- Lies between a bearing block and the sheet roof of a dredging head, and lets the block settle in line with the long tube it carries.
- Block's foot: flat, 80 × 41 mm.
- Two M10 screws pass through, 48 mm apart on the foot's long centreline.
- Gap left for it once the screws are drawn: 1.7 mm.
- The welded roof can be out of true by half a degree.
- Water, sludge and traces of hydraulic oil.
- Two blocks to a robot, so 80 a year.

Oil rules out natural rubber, so the pad is nitrile, laser-cut from 2 mm sheet. Without it, a stiff block drawn down on a roof that is out of true would force its bore askew and pinch the tube.

Squeezing 2 mm to 1.7 takes 15% of the thickness. The block may then tilt until one long edge is back at 2 mm: 0.3 mm over half the 41 mm width, or 0.8 degrees. That covers the half degree and keeps the whole foot in touch.

The pad is 84 × 48 mm, which is 2 mm beyond the foot at each end and 3.5 mm on each long side, so a pad laid slightly off still supports the edges. Its holes are 11 mm and its corners have a 2 mm radius. It is the same either way up and either way round.

The model, in OpenSCAD:

```openscad
// Block pad.

$fn = 96;

SIDES = [-1, 1];
JOINT_T = 2;
BLOCK_L = 80;
BLOCK_W = 44;
BLOCK_BOLT = 24;
CLEAR_10 = 11;

eps = 0.01;

module rounded_rectangle(l, w, r) {
    offset(r = r)
        square([l - 2 * r, w - 2 * r], center = true);
}

// A plate of the child outline, t thick about z = 0, with a row of round holes (diameter, centres).
module plate(t, d, centres) {
    difference() {
        linear_extrude(height = t, center = true)
            children();
        for (c = centres)
            translate(c)
                cylinder(d = d, h = t + 2 * eps, center = true);
    }
}

plate(JOINT_T, CLEAR_10, [for (s = SIDES) [s * BLOCK_BOLT, 0, 0]])
    rounded_rectangle(BLOCK_L + 4, BLOCK_W + 4, 2);
```
